Under the 300 °C plate of a hotplate stirrer, something must turn back radiant heat and throw spills outward. Datum: the plate's underside, on its axis.

- The plate is Ø145. Drips must fall outside a Ø130 ring wall, whose top is 12 mm below the datum.
- Three Ø4 posts stand at radius 47, at 30°, 150° and 270°. Their collars, 7 across flats, end 3 mm below the datum and bear on this part; Ø8 sleeves support it from below. One post may press down with 315 N.
- Passing through: Ø6 heater ends at (±12.8, 52.8); Ø4 stems at (50.7, −18.5), (−44, 0) and (−39.9, −18.6). All move outward by up to 0.35 mm when hot.
- Keep a Ø64 opening in the middle for a rotor and a neighbour's collar.
- Nothing may hang lower than 14 mm below the datum.
- Needed: 8,000 a year.

Heat, water and ethanol point to a bright metal that doesn't rust: 1 mm stainless 304, blanked, formed, pierced and polished. The polish keeps its emissivity low.

The sheet is flat out to about radius 66, so the posts clamp a flat face. It then slopes down 5.5 mm to a Ø150 rim. That rim overhangs the plate by 2.5 mm and drops water 10 mm outside the ring wall. The bend has a 2 mm inside radius, twice the thickness.

All holes are pierced after forming, so the press can't stretch them. Post holes are Ø5, giving 0.5 mm a side for the 0.35 mm of movement. The five stems share one punch size, Ø8, which leaves 1 mm round the heater's ends. The centre is open to Ø72.

Under a post's collar, 315 N bears on about 23 mm², or 14 MPa.

The part in FreeCAD (millimetres):

```python
"""Upper shield. z points up from the bench; the plate's underside, the brief's datum, is at z = 82."""

from math import atan2, cos, radians, sin, tan

import FreeCAD as App
import Part
from FreeCAD import Vector

PLATE_TOP = 94
PLATE_Z = 82
HEATER_R = 54
HEATER_Z = 88
HEATER_GAP = 20
EARTH_PIN_ANGLE = 340
POST_R = 47
SENSOR_R = 44
SHEET, SHIELD_BEND = 1, 2
UPPER_Z = 79
UPPER_LINE = [(36, UPPER_Z), (66, UPPER_Z), (75, 73.5)]
POST_HOLE = 5
LEG_HOLE = 8
UP = Vector(0, 0, 1)


def polar(r, *angles):
    return [Vector(r * cos(radians(a)), r * sin(radians(a)), 0) for a in angles]


POSTS, SENSORS = polar(POST_R, 270, 30, 150), polar(SENSOR_R, 180, 205)
LEGS = [App.Rotation(UP, -s * HEATER_GAP).multVec(Vector(-s * (HEATER_Z - PLATE_Z), HEATER_R, 0)) for s in (1, -1)]
EARTH_PIN = polar(HEATER_R, EARTH_PIN_ANGLE)[0]
STEMS = [*LEGS, *SENSORS, EARTH_PIN]


def formed_sheet(line, run_out):
    """A shield as it leaves the press, before its rim is trimmed and its holes are pierced."""
    (x0, z0), (x1, z1) = line[-2:]
    slope = atan2(z0 - z1, x1 - x0)
    outer = SHIELD_BEND + SHEET
    centre = Vector(x0 - outer * tan(slope / 2), 0, z0 - outer)

    def bend(r):
        return [centre + Vector(r * sin(a), 0, r * cos(a)) for a in (0, slope / 2, slope)]

    top, under = bend(outer), bend(SHIELD_BEND)
    rim = Vector(x1 + run_out * cos(slope), 0, z1 - run_out * sin(slope))
    under_rim = rim - Vector(SHEET * sin(slope), 0, SHEET * cos(slope))
    axis_top, axis_under = Vector(0, 0, z0), Vector(0, 0, z0 - SHEET)
    profile = Part.Wire([
        Part.makeLine(axis_top, top[0]),
        Part.Arc(*top).toShape(),
        Part.makeLine(top[2], rim),
        Part.makeLine(rim, under_rim),
        Part.makeLine(under_rim, under[2]),
        Part.Arc(*reversed(under)).toShape(),
        Part.makeLine(under[0], axis_under),
        Part.makeLine(axis_under, axis_top),
    ])
    return Part.Face(profile).revolve(Vector(0, 0, 0), UP, 360)


line = UPPER_LINE

piece = formed_sheet(line, 2).common(Part.makeCylinder(line[-1][0], PLATE_TOP))
for places, d in (([Vector(0, 0, 0)], 2 * line[0][0]), (POSTS, POST_HOLE), (STEMS, LEG_HOLE)):
    for place in places:
        piece = piece.cut(Part.makeCylinder(d / 2, PLATE_TOP, place))

result = piece
Part.show(result)
```
